We need 2,000 plates a year to close the far end of a U-shaped steel rail, 60 wide, and carry the free end of a ball screw. Measured from the screw's axis and the rail's end face, the rail has M3 threads at y ±26, z +4 and -10, and 2 mm dowels standing 3 proud at y ±27, z -3; the plate must be able to shift 0.15 on these while the screw centres it. A 6 x 13 x 5 bearing sits 4.5 to 9.5 mm out from the rail, with a circlip behind it to 10.2, and must slide lengthwise, and a rubber stop with a barbed 13.2 spigot, 3.5 long, presses in from the rail side. That stop can push the plate off the rail with 3.9 kN, centred about 6 below the axis; the load's underside passes over at z 10.5, the host's surface lies at z -22.5, and the plate also carries a small name plate.

One straight 13 mm bore does two jobs. The stop's spigot fills its first 3.5 mm, the bearing starts at 4.5, and nothing in the bore keeps the outer ring from sliding.

I mill it from C45, with rail face, bore and dowel holes in one set-up so that they stand square and in place. It is 11 thick, which covers the bearing and its circlip. The top at z 8 passes 2.5 under the load, and the bottom at z -19 stays 3.5 off the host's surface.

The stop pushes below the axis, so the lower two M3 screws carry most: 3,900 x 10 / 14 / 2 = 1,390 N each, or 277 MPa on 5.03 mm². The heads sink in notches 4.5 deep, open to the sides so that a cutter runs straight in, and 6.5 mm of steel stays under them. Holes of 3.4 for the screws and 2.3 for the dowels give the float. A recess of 32 x 5, 0.5 deep, takes the name plate.

The model, in build123d:

```python
"""End plate. Origin: on the axis, in the face that meets the rail; Z points outward and Y up, so the brief's y and z are X and Y here. The bearing's outer ring floats in the bore."""

import math
from build123d import *

EDGE = 0.5  # radius of the plate's corners
CLEAR = {2: 2.2, 2.5: 2.7, 3: 3.4, 5: 5.5}  # clearance holes
MOUTH = 0.15  # countersink at a tapped or reamed hole
POINT = 140  # point angle of the drills
RAIL_W = 60
SET_BACK = 0.2
END_SCREW_Y, END_SCREW_Z = 26, (4, -10)  # M3, in both ends of the walls
END_SCREWS = [(side * END_SCREW_Y, z) for side in (-1, 1) for z in END_SCREW_Z]
DOWELS = [(-27, -3), (27, -3)]
DOWEL_SLIP = 2.3
DOWEL_SOCKET = 4
TIP = 0.3  # chamfer at both ends of the bore
PLATE_T, PLATE_TOP, PLATE_BOTTOM = 11, 8, -19
PLATE_NOTCH_W = 6.5
PLATE_NOTCH_H = 4.5
LABEL, LABEL_R, LABEL_Z, LABEL_H = (32, 5), 1.3, -13, 0.5  # recess for the name plate
FLOAT_BEARING = (6, 13, 5)  # 686
WALL_Y = RAIL_W / 2 - SET_BACK


def turned(points):
    """A solid of revolution about Z through (diameter, z) points."""
    with BuildPart() as solid:
        with BuildSketch(Plane.XZ):
            Polygon(*[(d / 2, z) for d, z in points], align=None)
        revolve(axis=Axis.Z)
    return solid.part


def point_length(d):
    return d / 2 / math.tan(math.radians(POINT / 2))


def blind(d, length):
    """The room of a blind drilled or reamed hole that goes down from z = 0."""
    return turned([(0, 0), (d + 2 * MOUTH, 0), (d, -MOUTH), (d, -length), (0, -length - point_length(d))])


def both_sides(points):
    return [(side * y, z) for side in (-1, 1) for y, z in points]


bore, r = FLOAT_BEARING[1], PLATE_NOTCH_W / 2
with BuildPart() as plate:
    with BuildSketch():
        with Locations((0, (PLATE_TOP + PLATE_BOTTOM) / 2)):
            RectangleRounded(2 * WALL_Y, PLATE_TOP - PLATE_BOTTOM, EDGE)
    extrude(amount=PLATE_T)
    add(turned([(0, 0), (bore + 2 * TIP, 0), (bore, TIP), (bore, PLATE_T - TIP), (bore + 2 * TIP, PLATE_T), (0, PLATE_T)]), mode=Mode.SUBTRACT)
    with BuildSketch(Plane.XY.offset(PLATE_T)):  # the heads lie in corner notches above, and in slots below
        with Locations(*both_sides([(END_SCREW_Y + r, END_SCREW_Z[0] + r)])):
            RectangleRounded(4 * r, 4 * r, r)
        with Locations(*both_sides([(END_SCREW_Y + r, END_SCREW_Z[1])])):
            SlotCenterToCenter(2 * r, 2 * r)
    extrude(amount=-PLATE_NOTCH_H, mode=Mode.SUBTRACT)
    with Locations(*END_SCREWS):
        Hole(CLEAR[3] / 2)
    with Locations(*[Pos(at) * Rot(180, 0, 0) for at in DOWELS]):
        add(blind(DOWEL_SLIP, DOWEL_SOCKET), mode=Mode.SUBTRACT)
    with BuildSketch(Plane.XY.offset(PLATE_T)):
        with Locations((0, LABEL_Z)):
            RectangleRounded(*LABEL, LABEL_R)
    extrude(amount=-LABEL_H, mode=Mode.SUBTRACT)

result = plate.part
```
